- Job: cut wool against an identical blade in one-handed sheep shears without a pivot, and stop the closing stroke.
- Axes: x runs back from the tip, y toward this blade's back, and z = 0 is the shared sliding face. The other blade is this one turned half a turn about x.
- Handle: a flat 420 stainless nose, 2.3 mm thick and 14 narrowing to 12 mm wide, permanently joined to the outer face. Its upper edge runs from (158, 34.4) to (118, 29.4). 
- Motion: from shut, each half swings 6.5° open about (281, 45). The blades must still overlap at the heel.
- Closing must end within 0.5° past shut, blade against blade, carrying about 240 N near x = 156.
- Edge at least 125 mm, resharpened with a hand stone.
- Nothing behind x = 170, where the fingers are.
- Wet, gritty fleece; oiled after use.
- Quantity: 20,000 a year.

The handle's steel settles the blade's: 420 stainless welds to it and hardens with it, here to 50 HRC. The blank is stamped from 2 mm strip. After hardening, the inner face is ground to leave 1.8 mm.

Opening lifts the heel about 16 mm, so the edge runs from 2 mm past the centreline at the tip to 22 mm past it at the heel. That keeps the heels crossed by about 11 mm and gives 142 mm of edge. A single 48° bevel on the outer face is easy to stone.

The back is straight where the handle's nose lies, and curves gently ahead of it.

Flat blades would bear on their faces, and the edges could part where they cross and let wool fold between them. So the blade curves 1 mm toward the other blade, from the nose's end at x = 118 to the tip, and the edges touch where they cross. The curve is drawn free; in the shears the other blade holds it back. It is pressed in with the ear's bend, before hardening, and the blade is held flat while its inner face is ground, or the wheel would take the curve off. The bevel stays flat, which hollows the edge by 0.3 mm at most.

An ear behind the heel is the stop. Flat ears would share only 0.4 mm of thickness, so its corner is bent 8° toward the other blade, which gives about 1.5 mm. At shut the ears stand 1.5 mm apart, or about 0.3° of travel for each half. The notch behind the heel leaves room for the other blade's ear, and its 2.5 mm root radius resists cracking in the quench.

The part in FreeCAD (millimetres):

```python
"""Blade."""

from math import cos, radians, sin, tan
import FreeCAD as App
import Part
from FreeCAD import Vector

BLADE_STOCK, FACE_GRIND = 2, 0.2
BLADE_T = BLADE_STOCK - FACE_GRIND
EDGE_TIP, EDGE_HEEL = (0, -2), (143, -22)
BACK_TIP, BACK_KNEE, BACK_HEEL = (0, 3.5), (62, 23), (158, 34.5)
BACK_R, TIP_R, CORNER_R, NOTCH_R, EAR_R = 600, 3, 1, 2.5, 2
BEVEL = 48
FACE_END = 147  # the ground face ends here
NOSE_END = 118  # the handle's nose ends here
CAMBER = 1  # ahead of the nose the blade curves so far toward the other, so that the edges touch where they cross; drawn free
EAR_SLANT = 17
EAR_GAP = 1.5  # left between the ears at shut; a squeeze takes it up, and crosses the tips by 7
CREASE_AT, CREASE_ANGLE = (148, 2), 55  # the ear's corner is turned down along this line, so that the ears meet as a stop
EAR_BEND, EAR_BEND_R = 8, 3
EAR_Y = EAR_GAP / 2 + EAR_R * (1 - 1 / cos(radians(EAR_SLANT)) - tan(radians(EAR_SLANT)))  # the ear's corner before it is rounded
NOTCH_Y = EAR_Y + (BACK_HEEL[0] - EDGE_HEEL[0]) * tan(radians(EAR_SLANT))
NOTCH, EAR = (EDGE_HEEL[0], NOTCH_Y, NOTCH_R), (BACK_HEEL[0], EAR_Y, EAR_R)
BLADE_CORNERS = [(*BACK_TIP, TIP_R), (*EDGE_TIP, CORNER_R), (*EDGE_HEEL, CORNER_R), NOTCH, EAR, (*BACK_HEEL, CORNER_R), (*BACK_KNEE, BACK_R)]
CREASE = Vector(cos(radians(CREASE_ANGLE)), sin(radians(CREASE_ANGLE)), 0)

reach = BACK_HEEL[0]
edge = Vector(EDGE_HEEL[0] - EDGE_TIP[0], EDGE_HEEL[1] - EDGE_TIP[1], CAMBER)  # straight from the curved tip to the heel


def bend(r, angle):
    """Point of the ear's bend at radius r, the given angle past its start."""
    a = radians(angle)
    return Vector(EAR_BEND_R * tan(radians(EAR_BEND / 2)) - r * sin(a), r * cos(a) - EAR_BEND_R, 0)


# the bent ear
outer_r = EAR_BEND_R + BLADE_STOCK
end = Vector(-reach, -reach * tan(radians(EAR_BEND)), 0)
end_top = end + Vector(-BLADE_STOCK * sin(radians(EAR_BEND)), BLADE_STOCK * cos(radians(EAR_BEND)), 0)
profile = Part.Wire([
    Part.makePolygon([bend(outer_r, 0), Vector(reach, BLADE_STOCK, 0), Vector(reach, 0, 0), bend(EAR_BEND_R, 0)]),
    Part.Arc(bend(EAR_BEND_R, 0), bend(EAR_BEND_R, EAR_BEND / 2), bend(EAR_BEND_R, EAR_BEND)).toShape(),
    Part.makePolygon([bend(EAR_BEND_R, EAR_BEND), end, end_top, bend(outer_r, EAR_BEND)]),
    Part.Arc(bend(outer_r, EAR_BEND), bend(outer_r, EAR_BEND / 2), bend(outer_r, 0)).toShape(),
])
ear = Part.Face(profile).extrude(Vector(0, 0, 2 * reach))
ear.Placement = App.Placement(
    Vector(*CREASE_AT, -FACE_GRIND) - CREASE * reach,
    App.Rotation(Vector(-CREASE.y, CREASE.x, 0), Vector(0, 0, 1), CREASE, "ZXY"),
)
ear = ear.common(Part.makeBox(reach, 2 * reach, 2 * reach, Vector(FACE_END, -reach, -reach)))

# the ground plate, curved ahead of the nose
side = -reach / 2
nose_bottom, nose_top = Vector(NOSE_END, side, 0), Vector(NOSE_END, side, BLADE_T)
tip_bottom, tip_top = Vector(0, side, -CAMBER), Vector(0, side, BLADE_T - CAMBER)
profile = Part.Wire([
    Part.makePolygon([nose_top, Vector(FACE_END, side, BLADE_T), Vector(FACE_END, side, 0), nose_bottom]),
    Part.Arc(nose_bottom, Vector(NOSE_END / 2, side, -CAMBER / 4), tip_bottom).toShape(),
    Part.makeLine(tip_bottom, tip_top),
    Part.Arc(tip_top, Vector(NOSE_END / 2, side, BLADE_T - CAMBER / 4), nose_top).toShape(),
])
plate = Part.Face(profile).extrude(Vector(0, reach, 0))

points = [Vector(x, y, -2 * BLADE_STOCK) for x, y, _ in BLADE_CORNERS]
outline = Part.Face(Part.makePolygon(points + points[:1])).extrude(Vector(0, 0, 4 * BLADE_STOCK))
for x, y, r in BLADE_CORNERS:
    corner = min(outline.Edges, key=lambda e: e.CenterOfMass.distanceToPoint(Vector(x, y, 0)))
    outline = outline.makeFillet(r, [corner])

# the cutting bevel
normal = Vector(-CAMBER, 0, edge.x)
bevel = Part.makeBox(2 * reach, 2 * reach, reach, Vector(-reach, -reach, 0))
bevel.Placement = App.Placement(
    Vector(*EDGE_TIP, -CAMBER),
    App.Rotation(edge, normal.cross(edge), normal, "ZXY") * App.Rotation(Vector(1, 0, 0), BEVEL),
)

result = plate.fuse(ear).common(outline).cut(bevel).removeSplitter()
Part.show(result)
```
